Design the rear half of a tilting camera housing for a toy drone. Origin on the tilt axis, which runs along x; y points aft, z up; millimetres.

- Front half: meets it at y 0; outline 21.8 × 13.2, corners 2.2. Its bosses at x ±8.3 take 1.4 × 5 screws from behind.
- Bearings: Ø5.44 slots on both sides, for journals reaching x ±13.6, shared by the two halves.
- Servo: spline at +x, Ø3.4 over 20 teeth, root Ø2.9, one groove toward +y, from x 11.1 to 13.7. Peak torque 20 mN·m.
- Flat flex: leaves 3.6 below the axis; its end, 12.5 wide, must be threaded through.
- The bay's rear wall stands at y 8.6; the clamp that closes the bearings lies over the housing at z 7.1, outboard of x ±6; the housing tilts from level to 90° down.
- 100,000 a year.

The housing has to turn in front of a fixed wall, so its back is a barrel about the tilt axis, 6.65 mm in radius. It keeps 2 mm from the wall at every angle, and 0.45 mm from the clamp above it.

It is moulded in ABS with 1.2 mm walls and opens straight along y. That pull settles the spline. Of the 20 teeth only those facing the split can leave the mould, so this half has the five round +y. The play is 0.04 mm. Half of each Ø5.2 journal is moulded on, and the +x one carries the spline.

Two Ø4.7 columns hold wells for the screw heads, which seat 1.2 mm from the split. The flex's wide end passes a slot of 13.5 × 1.4 mm, which also runs along the pull.

The model, in build123d:

```python
"""Camera back."""

import functools
import math
from build123d import *

BOX_WALL = 1.2
DRAFT = 1.0
SMALL_CLEAR = 1.6
SMALL_WELL = 2.9
LUG_D = 4.7
CAMERA_HALF = 10.9
CAMERA_R = 6.6
TRUNNION_D, TRUNNION_END, CAMERA_SCREW_X = 5.2, 13.6, 8.3
SERVO_SHAFT = 3.4
SPLINE_ROOT = 2.9
SPLINE_TEETH = 20
FLEX_TAIL, FLEX_SLOT = 12.5, (-4.3, -2.9)  # the flex's end of 24 ways, pitch 0.5, and the heights of its slot


def lean(height, draft=DRAFT):
    return abs(height) * math.tan(math.radians(draft))


def polar(radius, angle, centre=(0, 0)):
    return centre[0] + radius * math.cos(math.radians(angle)), centre[1] + radius * math.sin(math.radians(angle))


def rod(start, end, d, end_d=None):
    way = Vector(end) - Vector(start)
    plane = Plane(start, z_dir=way)
    return Solid.make_cone(d / 2, end_d / 2, way.length, plane) if end_d else Solid.make_cylinder(d / 2, way.length, plane)


def brick(x0, x1, y0, y1, z0, z1):
    return Solid.make_box(x1 - x0, y1 - y0, z1 - z0, Plane((x0, y0, z0)))


def paired(*solids):
    """The solids, and their twins at -x."""
    return [*solids, *[s.mirror(Plane.YZ) for s in solids]]


def cut(solids):
    add(solids, mode=Mode.SUBTRACT)


def one(builder):
    (solid,) = builder.part.solids()
    return solid


def camera_box(wall, y0, y1):
    """The housing's rounded outline, drafted from the split at y = 0."""
    with BuildPart() as box:
        for y in (y0, y1):
            with BuildSketch(Plane.XZ.offset(-y)):
                by = wall + lean(y) * (1 if abs(y) > 1 else -1)
                RectangleRounded(2 * (CAMERA_HALF - by), 2 * (CAMERA_R - by), 2.2 - by)
        loft()
    return one(box)


def trunnions(keep):
    with BuildPart() as pins:
        add(paired(rod((CAMERA_HALF - 0.8, 0, 0), (TRUNNION_END, 0, 0), TRUNNION_D)))
        split(bisect_by=Plane.XZ, keep=keep)
    return pins.part


def servo_spline(play, x0, x1, grooves=range(SPLINE_TEETH)):
    """The servo's spline; groove 0 lies toward +y."""
    pitch, tip, root = 360 / SPLINE_TEETH, (SERVO_SHAFT + play) / 2, (SPLINE_ROOT + play) / 2
    with BuildPart() as spline:
        with BuildSketch(Plane.YZ.offset(x0)):
            Circle(tip)
            for k in grooves:
                Polygon(*[polar(r, (k + step) * pitch) for r, step in ((root, 0), (tip + 0.03, -0.45), (tip + 0.03, 0.45))], align=None, mode=Mode.SUBTRACT)
        extrude(amount=x1 - x0, dir=(1, 0, 0))
    return one(spline)


def spline_socket(end=TRUNNION_END):
    """Each half of the housing has five teeth, those that leave the mould."""
    return servo_spline(0.04, CAMERA_HALF, end, [k + half for k in range(-2, 3) for half in (0, SPLINE_TEETH // 2)])


def camera_barrel(wall):
    """The housing's back, round about the tilt axis."""
    return camera_box(wall, -wall / 2, 8) & rod((-12, 0, 0), (12, 0, 0), 2 * (CAMERA_R - wall) + 0.1)


@functools.cache
def make_camera_back():
    with BuildPart() as back:
        add(camera_barrel(0))
        cut(camera_barrel(BOX_WALL))
        add(trunnions(Keep.BOTTOM))
        cut(spline_socket())
        add(paired(rod((CAMERA_SCREW_X, 0, 0), (CAMERA_SCREW_X, CAMERA_R, 0), LUG_D, LUG_D + 0.15) & camera_barrel(BOX_WALL / 2)))
        cut(paired(rod((CAMERA_SCREW_X, BOX_WALL, 0), (CAMERA_SCREW_X, 8, 0), SMALL_WELL, SMALL_WELL + 0.15)))
        cut(paired(rod((CAMERA_SCREW_X, 0, 0), (CAMERA_SCREW_X, 2, 0), SMALL_CLEAR)))
        cut(brick(-FLEX_TAIL / 2 - 0.5, FLEX_TAIL / 2 + 0.5, 2, 8, *FLEX_SLOT))  # slot that the flex's end passes
    return one(back)


result = make_camera_back()
```
